In a wire clamp, a screw stands with its tip on a copper bar and lifts a threaded steel yoke, M2.5 x 0.45, by turning. With the tip's contact as z = 0, the yoke's thread spans z = 0.2 to 1.7 when open and climbs until its top is at z = 4.9. Above it two plastic lips, 2.7 mm apart from z = 5.55 to 6.35, steady the screw, and a chamber 4.6 by 4.4 mm follows, closed at z = 8.7 by a shoulder round a 3.7 mm bore. Through that bore a 0.6 x 3.5 mm blade applies up to 0.6 N m, which makes 1,130 N of thrust. Turned back, the screw must rise about 0.5 mm, stop at the shoulder and push the yoke down, without ever leaving its thread or the chamber. Cabinets are dry and indoors; 8,000,000 screws are needed a year.

The head has to be wider than the 3.7 mm bore and narrower than the 4.4 mm chamber, so it is 4 mm across. Its underside is at 6.7 mm, 0.35 mm above the lips, and its top at 8.2 mm, which leaves the 0.5 mm rise. About 1.2 mm of screw then stays in the open yoke.

Eight million a year calls for cold heading and thread rolling. The thread is 6 mm long, beyond the 4.9 mm that the yoke reaches, and ends short of the head. The plain shank is 2.2 mm, about the pitch diameter, as a rolling blank must be.

At 0.6 N m the 1.95 mm thread core sees 16 x 600/(π x 1.95³), about 410 MPa in shear. With the thrust that makes about 810 MPa combined; 23MnB4 hardened to class 10.9 yields at 940 MPa. Zinc protects it. The slot, 0.7 mm wide and 0.8 mm deep, leaves 0.7 mm of head below it. A 0.25 mm chamfer leaves a flat tip 2 mm across to bear on the bar.

CAD program (CadQuery, mm):

```python
"""Screw. Slotted cheese head screw, standing on its tip."""

import cadquery as cq

THREAD = 2.5
THREAD_L = 6
POINT = 0.25  # chamfer of the flat tip
SHANK_D, SCREW_L = 2.2, 6.7  # the rolled thread ends short of the head
HEAD_D, HEAD_H, HEAD_R = 4, 1.5, 0.1
SLOT_W, SLOT_H = 0.7, 0.8  # as ISO 1207, for a 0.6 x 3.5 blade of ISO 2380

r, head, crown = THREAD / 2, HEAD_D / 2, SCREW_L + HEAD_H
screw = (
    cq.Workplane("XZ")
    .moveTo(0, 0)
    .lineTo(r - POINT, 0)
    .lineTo(r, POINT)
    .lineTo(r, THREAD_L)
    .lineTo(SHANK_D / 2, THREAD_L)
    .lineTo(SHANK_D / 2, SCREW_L - 0.1)
    .tangentArcPoint((0.1, 0.1))
    .lineTo(head - HEAD_R, SCREW_L)
    .tangentArcPoint((HEAD_R, HEAD_R))
    .lineTo(head, crown - HEAD_R)
    .tangentArcPoint((-HEAD_R, HEAD_R))
    .lineTo(0, crown)
    .close()
    .revolve(360, (0, 0), (0, 1))
)
slot = cq.Workplane("XY", origin=(0, 0, crown)).box(2 * HEAD_D, SLOT_W, 2 * SLOT_H)

result = screw.cut(slot)
```
